The door of a vacuum antechamber hangs on a beam that swings through 111 degrees about this pivot and must stay wherever it is left. Distances are from the face of the stainless flange, 12 mm thick with a 12 mm hole, on which the pivot stands. The beam lies between 44 and 84 mm and has a bush of 20 mm bore. A friction washer 36 mm across and 2 thick lies on either side of the beam. Beyond them come a 4 mm cap that must not turn, a stack of disc springs with a 16.3 mm bore that gives 3350 N when pressed to 8 mm, and a 3 mm end tab under an M8 x 20 screw. Clamping the door pulls the beam outward with 590 N. Each machine has two such doors, which makes 24 pivots a year.

Friction holds the door, so the spring force has to be right without any adjusting. I let the post's length set it: the screw draws the tab hard on to the end at 98 mm, and the springs are left exactly 8 mm above the cap.

The post is turned from 304 bar in two chuckings and welded to the flange, where a 12 mm spigot places it. A 40 mm shoulder ends at 42 mm and backs the whole inner washer. The 19.95 mm journal runs in the bush with 0.05 mm of play.

Two milled flats, 17 mm apart, keep the cap from turning, so both washers brake. The journal ends 1 mm below the cap's top and the flats begin 1 mm below its underside. The cap can therefore follow as the washers wear.

The tip is 16 mm with an M8 thread in it: 3350 N on 151 mm² is 22 MPa. The springs also outweigh the 590 N, so the beam stays seated during clamping.

CAD program (FreeCAD, mm):

```python
"""Swing post. The screw draws the end tab hard on to its end, so its length sets the springs."""

import FreeCAD as App
import Part
from FreeCAD import Vector

SIDES = (-1, 1)
BEAM_N = 44
BEAM_H = 40
FRICTION_T = 2
POST_D = 40
POST_SPIGOT_D = 12
POST_SPIGOT_L = 10
POST_JOURNAL = 19.95
SWING_CAP_N = BEAM_N + BEAM_H + FRICTION_T
SWING_CAP_T = 4
DISC_SPRING_H = 2
DISC_SPRINGS, SPRING_PIN_D = 4, 16  # in series
POST_TOP = SWING_CAP_N + SWING_CAP_T + DISC_SPRINGS * DISC_SPRING_H
POST_FLATS = 17
POST_FLATS_L = 4


def block(x0, x1, y0, y1, z0, z1):
    corner = Vector(min(x0, x1), min(y0, y1), min(z0, z1))
    return Part.makeBox(abs(x1 - x0), abs(y1 - y0), abs(z1 - z0), corner)


def disc(d, z0, z1):
    return Part.makeCylinder(d / 2, z1 - z0, Vector(0, 0, z0))


def steps(start, *lengths):
    """A stepped shaft along z from start: (diameter, z at its end), ..."""
    discs, z = [], start
    for d, end in lengths:
        discs.append(disc(d, z, end))
        z = end
    return discs[0].multiFuse(discs[1:]).removeSplitter()


top = SWING_CAP_N + SWING_CAP_T - 1
post = steps(-POST_SPIGOT_L, (POST_SPIGOT_D, 0), (POST_D, BEAM_N - FRICTION_T), (POST_JOURNAL, top), (SPRING_PIN_D, POST_TOP))
post = post.cut(disc(8, POST_TOP - 22, POST_TOP))
for s in SIDES:
    post = post.cut(block(-POST_D / 2, POST_D / 2, s * POST_FLATS / 2, s * POST_D / 2, top - POST_FLATS_L, top))

result = post
Part.show(result)
```
